The blades of a small polar wind rotor have a tube frame that needs a smooth outer surface. Three blades make a rotor, and two rotors are built a year.

Seen from above, from the rotor's axis, at any height:
- Tubes of 25, 45 and 25 mm diameter stand at radii of 398, 375 and 380 mm, and at 2, 24 and 43.5 degrees behind the nose. The surface lies on their outer sides.
- At the tail, at a radius of 402 mm and 59.5 degrees behind the nose, it meets the inner surface and is bonded to it.
- The tail lies anticlockwise of the nose. The whole section turns evenly, clockwise on the way up, by 68 degrees over 970 mm of height.
- End plates take up 3 mm at top and bottom.
- Air presses or lifts with 1 kPa in a storm.
- The rotor runs at up to 250 rpm.
- It is bonded on at 20 °C and must survive -30 °C and flying ice.

The surface is curved and twisted, so flat sheet won't wrap it. I vacuum-form it from polycarbonate, which stays tough in the cold, and trim it on a router. The wall is 2 mm.

I split the height into two lengths of 481 mm with a 2 mm seam. The twist is even, so both lengths are the same shape, and one wooden tool makes all twelve pieces a year. The split also halves the slip in the bond. Over 50 degrees of cooling a length shrinks about 1.0 mm more than the aluminium frame, or 0.5 mm at each end, which an elastic adhesive can follow.

The widest free span is 156 mm, between the first two tubes. As a flat strip under 1 kPa it sees about 4.6 MPa. At 250 rpm the skin's own 2.4 kg/m² pulls it outward with another 0.66 kPa. Even both together make only 7.6 MPa, and polycarbonate yields at about 60 MPa.

At the tail the last 15 mm is shaped to lie flat on the inner skin, which gives the bond its width.

The model, in CadQuery:

```python
"""Outer skin."""

import math
import cadquery as cq


def polar(radius, angle):
    return (radius * math.cos(math.radians(angle)), radius * math.sin(math.radians(angle)))


def turned(vector, axis, angle):
    """A vector turned about an axis through the origin."""
    return cq.Vector((cq.Location((0, 0, 0), axis, angle) * cq.Location(vector)).toTuple()[0])


BLADE_H = 970
BLADE_R = 402
BLADE_FLAT = 28  # the middle of the chord lies this far inside the circle of its edges
BLADE_SPAN, BLADE_TWIST = 59.5, 68  # chord and twist in degrees
CHORD, BLADE_SKIN, TAIL_LAP, TIP_T = BLADE_R * math.radians(BLADE_SPAN), 2, 15, 3  # the skins lie on one another at the trailing edge
SPARS = {"Nose spar": (25, 1.5), "Main spar": (45, 2), "Tail spar": (25, 1.5)}  # diameter and wall
SPAR_AT = {"Nose spar": (14, 9), "Main spar": (170, 0), "Tail spar": (305, -8)}  # place along the chord, and the skins' slope there
SKIN_SEAM = 2  # each skin comes in two like lengths that suit the router, with a seam of sealant between them
SKIN_L = (BLADE_H - SKIN_SEAM) / 2 - TIP_T
SKIN_PITCH, SKIN_Z = SKIN_L + SKIN_SEAM, (BLADE_H - SKIN_L) / 2  # a length is drawn at half height


def blade_turn(z):
    return BLADE_TWIST * (0.5 - z / BLADE_H)


def at_level(point, z):
    """A point carried along the blade's twist to height z."""
    return turned(cq.Vector(point.x, point.y, z), (0, 0, 1), blade_turn(z) - blade_turn(point.z))


def along_twist(point):
    return cq.Vector(point.y, -point.x, BLADE_H / math.radians(BLADE_TWIST)).normalized()


def on_camber(s):
    """The point s from the nose, at half height."""
    return cq.Vector(*polar(BLADE_R - 4 * BLADE_FLAT * s / CHORD * (1 - s / CHORD), math.degrees(s / BLADE_R) - BLADE_SPAN / 2), BLADE_H / 2)


def skin_seat(radius, s, slope):
    """Where the outer skin lies on a spar, at half height, and the way that it runs there."""
    centre = on_camber(s)
    along = along_twist(centre)
    out = turned((on_camber(s + 1) - on_camber(s - 1)).cross(along).normalized(), along, -slope)
    seat = centre + out * radius
    return at_level(seat, centre.z), turned(cq.Vector(-out.y, out.x, 0).normalized(), (0, 0, 1), -blade_turn(seat.z))


def skin_line():
    """The hidden face of a skin at half height, with a margin at nose and tail."""
    seats = [skin_seat(SPARS[name][0] / 2, *SPAR_AT[name]) for name in SPARS]
    seats += [skin_seat(0, s, 0) for s in (CHORD - TAIL_LAP, CHORD, CHORD + TAIL_LAP)]
    seat, run = seats[0]
    seats = [(seat - run * TAIL_LAP, run)] + seats
    return cq.Edge.makeSpline([point for point, _ in seats], tangents=[run for _, run in seats])


def skin_outside(line, part, wall=BLADE_SKIN):
    """The point of the visible face that lies over this part of the hidden one."""
    point = line.positionAt(part)
    return at_level(point + line.tangentAt(part).cross(along_twist(point)).normalized() * wall, point.z)


def twisted(rise):
    """Moves a piece up the blade's twist."""
    return cq.Location((0, 0, rise), (0, 0, 1), blade_turn(rise) - blade_turn(0))


def skin_edges():
    """The points that a skin's nose and tail are trimmed through."""
    seat, run = skin_seat(SPARS["Nose spar"][0] / 2, *SPAR_AT["Nose spar"])
    return seat - run * 4, on_camber(CHORD)


def skin_trim():
    """A skin's outline, seen along x."""
    levels = [SKIN_Z + SKIN_L * k / 4 for k in range(5)]
    nose, tail = [[(at_level(point, z).y, z) for z in levels] for point in skin_edges()]
    return (
        cq.Workplane("YZ")
        .moveTo(*nose[0])
        .threePointArc(nose[1], nose[2])
        .threePointArc(nose[3], nose[4])
        .lineTo(*tail[4])
        .threePointArc(tail[3], tail[2])
        .threePointArc(tail[1], tail[0])
        .close()
        .extrude(2 * BLADE_R)
    )


def make_blade_skin():
    inside = skin_line()
    outside = cq.Edge.makeSpline([skin_outside(inside, k / 24) for k in range(25)])
    section = cq.Wire.assembleEdges(
        [
            inside,
            cq.Edge.makeLine(inside.endPoint(), outside.endPoint()),
            outside,
            cq.Edge.makeLine(outside.startPoint(), inside.startPoint()),
        ]
    )
    skin = cq.Solid.makeLoft([section.moved(twisted(SKIN_PITCH * k / 8)) for k in range(-4, 5)])
    return cq.Workplane(obj=skin).intersect(skin_trim())


result = make_blade_skin()
```
